- Closes the output side of a swing joint, holds its lip seal and secures the outer rings of the output bearings.
- Datum: the face of the turning arm, z into the joint. The arm must not be touched.
- Housing: 88 mm outside diameter, front face at z = 7 mm, bearing bore 65 mm. Four M4 threads on a 76 mm circle. An O-ring of 1.5 mm cord lies round the mouth of the bore in a recess whose floor is at z = 7.95 mm.
- Bearing: outer ring 65 mm outside and about 55.4 mm inside, its front face at z = 8 mm. The inner ring turns.
- Lip seal: 55 × 63 × 5 mm, to be pressed in from the arm's side.
- Outdoors in rain. 10 a year.

Two faces compete here: the ring should clamp the bearings and also close the housing. I let the bearings win. A 64.95 mm spigot reaches to z = 8 mm and presses on the outer ring, while the flange stops at 6.8 mm, 0.2 mm short of the housing. The O-ring seals that gap, squeezed from 1.5 to 1.15 mm, or 23%.

The front lies at z = 1 mm, so the arm clears it by 1 mm. Screw heads cannot stand out there, and the four M4 holes are countersunk.

The seal sits in a 63 mm bore, 5 mm deep, against a lip with a 58 mm opening. That opening also clears the turning inner ring and leaves metal to press on the outer one.

The part is turned from 6061-T6 tube. At 88 mm outside it is flush with the housing.

The part in CadQuery (millimetres):

```python
"""Seal ring. Carries the lip seal; its spigot holds the output bearings' outer rings."""

import cadquery as cq

CLEARANCE = {3: 3.4, 4: 4.5, 5: 5.5, 6: 6.6, 8: 9, 10: 11}
NOSE_D = 88
SEAL_Z = 1
GEAR_FRONT = 7
BEARING_Z = 8
BEARINGS = {"2204": (20, 47, 18), "6001": (12, 28, 8), "6805": (25, 37, 7), "6901": (12, 24, 6), "6902": (15, 28, 7), "71810": (50, 65, 7)}


def sink_size(thread):
    """The countersink that takes an ISO 10642 head."""
    return round(2.24 * thread + 0.05, 1)


OUTPUT_SEAT = BEARINGS["71810"][1]
SEAL_D = 63
SEAL_WIDTH = 5

spigot, floor = OUTPUT_SEAT - 0.05, SEAL_Z + SEAL_WIDTH

# Half a section about z, with its chamfers
section = [
    (SEAL_D / 2, SEAL_Z + 0.3),
    (SEAL_D / 2 + 0.3, SEAL_Z),
    (NOSE_D / 2 - 0.5, SEAL_Z),
    (NOSE_D / 2, SEAL_Z + 0.5),
    (NOSE_D / 2, GEAR_FRONT - 0.2),
    (spigot / 2, GEAR_FRONT - 0.2),
    (spigot / 2, BEARING_Z - 0.3),
    (spigot / 2 - 0.3, BEARING_Z),
    (58 / 2, BEARING_Z),
    (58 / 2, floor),
    (SEAL_D / 2, floor),
]

result = (
    cq.Workplane("XZ")
    .polyline(section)
    .close()
    .revolve(360, (0, 0, 0), (0, 1, 0))
    .faces("<Z")
    .workplane(origin=(0, 0, SEAL_Z))
    .polarArray(76 / 2, 45, 360, 4)
    .cskHole(CLEARANCE[4], sink_size(4), 90)
)
```
